Yearly need: 1,000 covers, one for the underside of each robot base. The cover closes a round opening of 240 mm through which fitters reach the inside, and keeps out dust and water to IP65. It lies in a recess 282 mm across and 6 mm deep, measured up from the base's flat mounting face. Six M5 threaded holes sit in the recess floor on a 262 mm circle, the first at 30° from the base's forward axis. A rubber ring, 280 mm outside and 240 mm inside, lies between and is squeezed to 0.85 mm. Some bases are bolted to a flat plate, so nothing may project beyond the mounting face. The cover carries only its own weight.

Depth decides this part. The squeezed rubber takes 0.85 mm of the 6, and an M5 button head takes 2.75, which leaves 2.4 mm for the cover. I choose 2 mm sheet, so the heads stay 0.4 mm inside the mounting face; 3 mm sheet would push them 0.6 mm out.

A flat disc is enough, since it carries no load. It is laser cut from S235 and painted, with no bends and no tooling. At 280 mm across it covers the whole rubber ring and has 1 mm of room all round in the recess. Six 5.5 mm holes on the 262 mm circle match the threads and leave about 6 mm of metal to the rim.

The screws are some 137 mm apart along the circle, and thin sheet can lift between them, so the seal there has to be proven in the water test.

The part in build123d (millimetres):

```python
"""Floor cover."""

import math
from build123d import *

def ring(pcd, count, start=0.0, centre=(0, 0)):
    """Places on a bolt circle."""
    return [polar(pcd / 2, start + 360 * k / count, centre) for k in range(count)]


def polar(radius, angle, centre=(0, 0)):
    return centre[0] + radius * math.cos(math.radians(angle)), centre[1] + radius * math.sin(math.radians(angle))


CLEARANCE = {3: 3.4, 4: 4.5, 5: 5.5, 6: 6.6, 8: 9.0, 10: 11.0, 12: 13.5, 16: 18.0}
FLOOR_COVER_D = 280
FLOOR_COVER_T = 2
FLOOR_SCREWS = ring(262, 6, 30)


def pierced(spots, d, thickness):
    """Holes through a flat piece."""
    with Locations(*[(u, v, thickness) for u, v in spots]):
        Hole(d / 2, thickness)


with BuildPart() as cover:
    with BuildSketch():
        Circle(FLOOR_COVER_D / 2)
    extrude(amount=FLOOR_COVER_T)
    pierced(FLOOR_SCREWS, CLEARANCE[5], FLOOR_COVER_T)

result = cover.part
```
